Eight die springs, 19.2 mm across on a 48.5 mm radius, need a floor on top of a punch tool's guide; together they press with 1.1 to 6.05 kN. The guide's top face has a socket 107 mm across and 8.5 mm deep. Two 5 mm screws stand in that socket with their tips at radius 51.5 mm, their centres 3.3 mm below the top face. Their 8.5 mm heads lie in notches in the guide's rim, from radius 61.5 mm outwards, and stand 0.95 mm above the top face. The part has to turn by hand in the guide, yet must not lift off when the tool is hung from above. A 59.8 mm column slides through its middle, and the column's 76 mm foot flange comes up against it from below at each return, 1 mm above the guide's top face. Nothing may be wider than 133.5 mm. Oil and scale are about, and 1,000 are made a year.

The part is a flat ring with a short spigot, turned and drilled from 42CrMo4, heat treated and blackened. The fits are cut in one chucking, so that the column's bore and the spigot run true.

The plate is 125 mm across, which covers the springs out to radius 58.1 mm. It is 7.5 mm thick, with a 1 mm recess below where the column's flange stops, so 6.5 mm of steel takes that stop. The flange overlaps the 60 mm bore by 8 mm all round. The plate's rim reaches 1 mm over the screw heads, so a 3 mm bevel below it clears them by 0.7 mm as the ring turns.

The spigot is 106.8 mm across, 0.2 mm loose in the socket, so it turns by hand. Above its 2 mm lip runs a groove 6 mm wide and 101.8 mm across. The screw tips clear the groove's floor by 0.6 mm and reach 1.9 mm over the lip: the ring turns freely but can rise only 0.2 mm. The spigot's inside is 98.5 mm, well clear of the column's flange.

The part in OpenSCAD (millimetres):

```openscad
// Support ring.

$fn = 180;

PLAY = 0.2;
EDGE = 0.5;
SOCKET_D = 107;
SUPPORT_D = 125;
SUPPORT_T = 7.5;
SUPPORT_WEB = 6.5;
SUPPORT_BEVEL = 3;
SPIGOT_H = 8;
SPIGOT_BORE = 98.5;
TRACK_D = 101.8;  // the guide screws run in the track
TRACK_W = 6;
DRIVER_D = 60;

spigot_r = (SOCKET_D - PLAY) / 2;
web_z = SUPPORT_T - SUPPORT_WEB;

rotate_extrude()
    polygon([
        // support
        [DRIVER_D / 2, SUPPORT_T],
        [SUPPORT_D / 2 - EDGE, SUPPORT_T],
        [SUPPORT_D / 2, SUPPORT_T - EDGE],
        [SUPPORT_D / 2, SUPPORT_BEVEL],
        [SUPPORT_D / 2 - SUPPORT_BEVEL, 0],
        // track
        [TRACK_D / 2, 0],
        [TRACK_D / 2, -TRACK_W],
        // spigot
        [spigot_r, -TRACK_W],
        [spigot_r, -SPIGOT_H + EDGE],
        [spigot_r - EDGE, -SPIGOT_H],
        [SPIGOT_BORE / 2, -SPIGOT_H],
        // web
        [SPIGOT_BORE / 2, web_z],
        [DRIVER_D / 2 + EDGE, web_z],
        [DRIVER_D / 2, web_z + EDGE]
    ]);
```
